An incubator lets warm air out through vents in its back, so it must never stand flush against a wall. Two spacers, one near each upper rear corner, hold it 30 mm off. That makes 4,000 a year.

Each spacer mounts on the flat rear face with two M4 screws, 8 mm across the heads, one 64 mm above the other. Their line is 12 mm in from the cabinet's side edge, and the spacer shouldn't stick out past that edge. Another 8 mm screw head sits 25 mm above the upper screw and must stay free.

The worst load comes when someone slides the loaded cabinet back until it hits the wall. At 975 N weight and a friction of 0.3 that takes about 290 N, or roughly 150 N on each spacer. The air is dry, and the part can be seen from the side.

A bent strip does this job: a bridge with two feet, in 1.5 mm DC01 steel, laser cut, folded and painted.

The bridge stands exactly 30 mm high over its outer face. Its flat top meets the wall, and the push runs down both legs. Each leg is 20 mm wide, and 150 / (2 x 20 x 1.5) = 2.5 MPa is very little for steel. The bends add more. With their 3 mm outer radius, the wall touches the top 2.25 mm to one side of a leg's middle, and the foot touches the cabinet 2.25 mm to the other. At worst one section of the strip carries that whole offset: 75 x 4.5 / (20 x 1.5² / 6) = 45 MPa, about a third of the 140 MPa at which the softest DC01 yields.

The 20 mm width, centred on the screws, leaves 2 mm to the cabinet's edge. The legs are 42 mm apart inside. That puts each screw's centre 9.5 mm from the leg beside it, so the 8 mm head sits flat and a driver comes straight at it.

The feet end 7 mm beyond the screws, well short of the neighbouring screw head. Their holes are 4.5 mm, and their outer corners have a 3 mm radius so that they don't catch hands or cables.

The part in CadQuery (millimetres):

```python
"""Wall spacer, lying on its feet: x runs up the cabinet and z out to the wall.

The origin is on the cabinet's rear face, midway between the screws.
"""

import cadquery as cq

PLATE = 1.5
SPACER_OUT = 30
SPACER_PITCH = 64

span = 42
rise = SPACER_OUT - PLATE
pitch = SPACER_PITCH
width = 20
t = PLATE

foot, leg = pitch / 2 + 7, span / 2

# The section of the bent sheet, with sharp corners
section = [
    (-foot, 0), (-leg, 0), (-leg, rise), (leg, rise), (leg, 0), (foot, 0),
    (foot, t), (leg + t, t), (leg + t, rise + t),
    (-leg - t, rise + t), (-leg - t, t), (-foot, t),
]
bridge = cq.Workplane("XZ").polyline(section).close().extrude(width / 2, both=True)

# Inside of the bends, then outside
bridge = (
    bridge.edges("|Y")
    .filter(lambda e: abs(e.Center().x) < foot - 1 and t / 2 < e.Center().z < rise + t / 2)
    .fillet(t)
)
bridge = (
    bridge.edges("|Y")
    .filter(lambda e: abs(e.Center().x) < leg + 1.5 * t)
    .filter(
        lambda e: (abs(e.Center().z) < 0.01 and abs(abs(e.Center().x) - leg) < 0.01)
        or (abs(e.Center().z - rise - t) < 0.01 and abs(abs(e.Center().x) - leg - t) < 0.01)
    )
    .fillet(2 * t)
)

# Corners of the feet and the screw holes
bridge = bridge.edges("|Z and (<X or >X)").fillet(3)
bridge = (
    bridge.copyWorkplane(cq.Workplane("XY"))
    .rarray(pitch, 1, 2, 1)
    .circle(2.25)
    .cutThruAll()
)

result = bridge
```
